A belt pulley in a wafer robot runs on two small ball bearings, 6 x 13 x 5 mm, on a fixed axle. Their outer rings sit against shoulders inside the pulley. This part keeps the inner rings the right distance apart when they are clamped.

- Axle: 6 mm diameter.
- Pulley shoulders: 13 mm apart, measured from the lower one. Between them the pulley's bore is 11 mm, and it rotates.
- Inner rings: about 8.2 mm across at their faces. Only they may be touched.
- An M4 screw in the axle's end clamps the stack with about 1000 N.
- Up to 400 mm/s of belt travel, in clean air.
- Each robot has two such pulleys, so 120 are needed a year.

If the inner rings were drawn closer together than the outer ones, the screw's clamp would pass through the balls. The spacer is therefore as long as the distance between the shoulders, 13 mm, and it takes the clamp itself.

An 8 mm outside diameter stays within the inner rings and leaves 1.5 mm to the rotating pulley. The bore is 6.1 mm, so the sleeve drops over the axle during assembly.

That leaves a thin wall, and the end faces decide whether it is strong enough. I keep the chamfers to 0.2 mm. The faces then have 12 mm² each, and 1000 N gives about 82 MPa, which 303 stainless bears. Acetal would creep at that stress, and the clamp would fade.

It is turned from bar and faced at both ends.

CAD program (FreeCAD, mm):

```python
"""Twin spacer."""

import FreeCAD as App
import Part
from FreeCAD import Vector

TWIN_H = 23
AXLE_D = 6


def sleeve(outside, bore, z0, z1, edge=0.3):
    base = Vector(0, 0, z0)
    body = Part.makeCylinder(outside / 2, z1 - z0, base)
    body = body.cut(Part.makeCylinder(bore / 2, z1 - z0, base))
    rims = [e for e in body.Edges if isinstance(e.Curve, Part.Circle)]
    return body.makeChamfer(edge, rims)


TWIN_BEARING = (AXLE_D, 13, 5)

spacer = sleeve(8, AXLE_D + 0.1, 0, TWIN_H - 2 * TWIN_BEARING[2], 0.2)

result = spacer
Part.show(result)
```
